A NEMA 23 motor hangs under an 8 mm plate and slides 3 mm each way to tension a belt. Its four M4 × 20 screws can be turned only from below, and nobody can hold a nut above. Each of these parts receives two of those screws on top of the plate and moves along with the motor.

Datum: the motor's axis on the plate's upper face. The two screws of one part are 47.14 mm apart, on a line 23.57 mm to the side of the axis and parallel to the sliding direction. The motor's flange is 5 mm thick.

Outward, a pillar begins 30 mm from the axis. Inward, the plate has a slot reaching to 19.25 mm. At stall the belt tries to drag the motor with 67 N. Dry interior; 400 a year.

Two loose nuts would turn with the screws, while a bar with both threads can't. It is milled from 6061 and anodised, outline and threads in one clamping.

The bar is 10 mm wide, so its outer edge is 28.6 mm from the motor's axis and slides past the pillar with 1.4 mm to spare. It is 58 mm long, which leaves 3.4 mm of metal beyond each thread.

At 6 mm thick it gives the M4 threads one and a half diameters of aluminium. The screw has 20 mm, and flange, plate and bar take 19 mm, so all of the bar's thread is used.

An M4 screw at 1.5 N m pulls about 1,900 N. Four of them at a friction of 0.15 hold over 1,000 N against the belt's 67 N.

CAD program (CadQuery, mm):

```python
"""Motor nut bar. The origin is midway between its threads, 23.57 mm to the side of the motor's axis; z = 0 is the underside, which lies on the plate, and the motor slides along y."""

import cadquery as cq

NUT_BAR = (10, 58, 6)
MOTOR_HOLES = 47.14
THREAD = 4  # M4, modelled at its nominal diameter

result = (
    cq.Workplane("XY")
    .box(*NUT_BAR, centered=(True, True, False))
    .edges("|Z")
    .fillet(2)
    .faces(">Z")
    .workplane(origin=(0, 0, NUT_BAR[2]))
    .pushPoints([(0, y) for y in (-MOTOR_HOLES / 2, MOTOR_HOLES / 2)])
    .hole(THREAD)
)
```
